Please design the outlet that turns a pump's flow into the jet driving a model submarine. The pump delivers 0.32 l/s, and we want it to leave at 2.8 m/s. With the outlet blocked, the pressure is 0.1 bar.

Take the flat rear face of the tail as datum. The tail has a 15.3 mm bore there. Inside it, the pump's pipe, 13 mm in bore, ends 8.6 mm ahead of the face. The tail is 17 mm across at the face and tapers toward it, and your outside should carry that line on. Stay within 8 mm behind the face. It is fixed for good and sits in pool water. Yearly need: ten.

The jet's speed sets the exit: 320,000 mm³/s divided by 2,800 mm/s is 114 mm², which is a 12 mm bore.

The part is round throughout and only ten are needed, so it is turned from ABS, which takes both glue and paint. An 8 mm spigot of 15 mm diameter goes into the tail's bore and leaves 0.6 mm to the pipe's end. Blocked flow pushes on it with 0.01 MPa × 177 mm² = 1.8 N, which is little for a glued joint of that length.

Inside, the bore starts at the pipe's 13 mm, so there is no step, and narrows to 12 mm along the spigot. It then runs straight for 6 mm. Outside, a 17 mm shoulder stops against the tail's face and tapers to 14.5 mm. That leaves a 1.25 mm wall at the exit.

CAD program (build123d, mm):

```python
"""Nozzle. It narrows the jet to 12 mm; its outside carries on the tail's taper."""

from build123d import *

LENGTH = 500
HULL = [(0, 1, -1, 1), (3, 3, -3, 2.5), (10, 5.5, -6, 5), (20, 8.5, -9, 7.5), (40, 12.5, -12, 11.5), (70, 16, -14, 16), (120, 19.5, -14.5, 23),
        (175, 22.5, -14.5, 28.5), (205, 23.5, -14.5, 29.5), (250, 25, -17.5, 31), (290, 26, -22, 32), (335, 26, -23.5, 32.5), (380, 24, -23, 31),
        (425, 20.5, -20, 28), (440, 19, -18.5, 26), (455, 17, -16.5, 21.5), (475, 13, -12.5, 14), (494, 8.5, -8.5, 8.5)]
NOZZLE_X = 494
DUCT_D = 15
DUCT_BORE = 13
NOZZLE_EXIT = 12
NOZZLE_END_D = 14.5
NOZZLE_SPIGOT = 8

tip, lip = LENGTH - NOZZLE_X, HULL[-1][1]
with BuildPart() as nozzle:
    with BuildSketch(Plane.XZ):
        Polygon((DUCT_BORE / 2, -NOZZLE_SPIGOT), (DUCT_D / 2 - 0.3, -NOZZLE_SPIGOT), (DUCT_D / 2, 0.5 - NOZZLE_SPIGOT), (DUCT_D / 2, 0), (lip, 0), (lip, 0.4),
                (NOZZLE_END_D / 2, tip), (NOZZLE_EXIT / 2, tip), (NOZZLE_EXIT / 2, 0), align=None)
    revolve(axis=Axis.Z)

result = nozzle.part
```
